We need a piece between a robot's tool flange and the collision sensor that carries the welding torch.

Heights are from the wrist centre. The robot's flange ends at 65 mm: 50 mm register, four M6 on a 40 mm circle, and a 6 mm dowel at 20 mm radius. The sensor has a 92 mm round flange, four M5 screws on an 82 mm circle that go in from its own side, a 25 mm pilot 3 mm long, and a 6 mm dowel at 25 mm radius. Its seat should be no higher than 90 mm, because length costs wrist torque.

The flange tilts 115° each way between two fork prongs, 56 mm apart, and turns freely at any tilt. Keep well clear of them. The torch with its sensor weighs up to 5 kg and must return to the same point after a change. 1,500 a year.

Two bolt circles, 40 and 82 mm, have to meet in little height. The adapter is therefore a short neck under a wide plate, milled from a 6061-T6 block in two set-ups, one for each face.

The neck is 62 mm across and reaches over the robot's flange with a 50.05 mm register, 4 mm deep. Keeping it narrow leaves room to the prongs at full tilt. The plate above is a plain disc, 8 mm thick and 96 mm across. It puts the sensor's seat at 81 mm.

When the flange turns at 115° of tilt, the disc passes the prongs with about 5 mm to spare. So nothing stands out from its edge: a lug that reached 65 mm from the flange's axis would run about 9 mm into a prong.

The M6 heads bear 11 mm below that seat, so the sensor lies flat over them. The M5 threads go right through the plate outside the neck.

Each side has its own register and dowel hole. A torch that is taken off and put back returns to its place without relying on screw clearance.

CAD program (CadQuery, mm):

```python
"""Torch adapter."""

from math import radians, tan
import cadquery as cq

FLANGE_OUT = 65
LEAD_IN = 0.5
PILOT = 0.05  # a spigot is this much under its register
DRILL_POINT = 140
TOOL_SCREWS, TOOL_DOWEL = (40 / 2, 45, 360, 4), (0, 20)  # ISO 9409-1-40-4-M6: register 50 h8, recess 25 H8, dowel 6 H7
ADAPTER_PLAN, ADAPTER_FACE, SENSOR_SCREWS = 48, 81, (82 / 2, 30, 360, 4)  # a plain disc, which clears the fork's prongs at full tilt
ADAPTER_NECK = 31
ADAPTER_FOOT, ADAPTER_BACK = 61, 73
ADAPTER_HEADS, SENSOR_PILOT, SENSOR_DOWEL = 70, 25, (0, -25)


def dowel_hole(d, depth):
    """What a dowel hole takes away, from the origin down."""
    r, drill, deep = d / 2, round(d - 0.2, 1) / 2, depth + 1
    tip = deep + drill / tan(radians(DRILL_POINT / 2))
    return (
        cq.Workplane("XZ")
        .polyline([(0, 0), (r, 0), (r, -depth), (drill, -depth), (drill, -deep), (0, -tip)])
        .close()
        .revolve(360, (0, 0), (0, 1))
    )


def plane_at(z):
    return cq.Workplane("XY", origin=(0, 0, z))


# neck and disc
adapter = (
    plane_at(ADAPTER_FOOT)
    .circle(ADAPTER_NECK)
    .extrude(ADAPTER_BACK - ADAPTER_FOOT)
    .union(plane_at(ADAPTER_BACK).circle(ADAPTER_PLAN).extrude(ADAPTER_FACE - ADAPTER_BACK))
)

# seats for the tool flange and the sensor, each with a lead-in
adapter = (
    adapter
    .cut(plane_at(ADAPTER_FOOT).circle((50 + PILOT) / 2).extrude(FLANGE_OUT - ADAPTER_FOOT))
    .cut(plane_at(ADAPTER_FACE).circle(SENSOR_PILOT / 2).extrude(-4))
    .faces("<Z").edges(cq.selectors.RadiusNthSelector(0)).chamfer(LEAD_IN)
    .faces(">Z").edges(cq.selectors.RadiusNthSelector(0)).chamfer(LEAD_IN)
)

# screws
adapter = (
    adapter
    .cut(plane_at(FLANGE_OUT).polarArray(*TOOL_SCREWS).circle(6.6 / 2).extrude(ADAPTER_FACE + 1 - FLANGE_OUT))
    .cut(plane_at(ADAPTER_HEADS).polarArray(*TOOL_SCREWS).circle(11 / 2).extrude(ADAPTER_FACE + 1 - ADAPTER_HEADS))
    .cut(plane_at(ADAPTER_FOOT).polarArray(*SENSOR_SCREWS).circle(5 / 2).extrude(ADAPTER_FACE + 2 - ADAPTER_FOOT))
)

# dowels
result = (
    adapter
    .cut(dowel_hole(6, 75.5 - FLANGE_OUT).rotate((0, 0, 0), (1, 0, 0), 180).translate((*TOOL_DOWEL, FLANGE_OUT)))
    .cut(dowel_hole(6, 8).translate((*SENSOR_DOWEL, ADAPTER_FACE)))
)
```
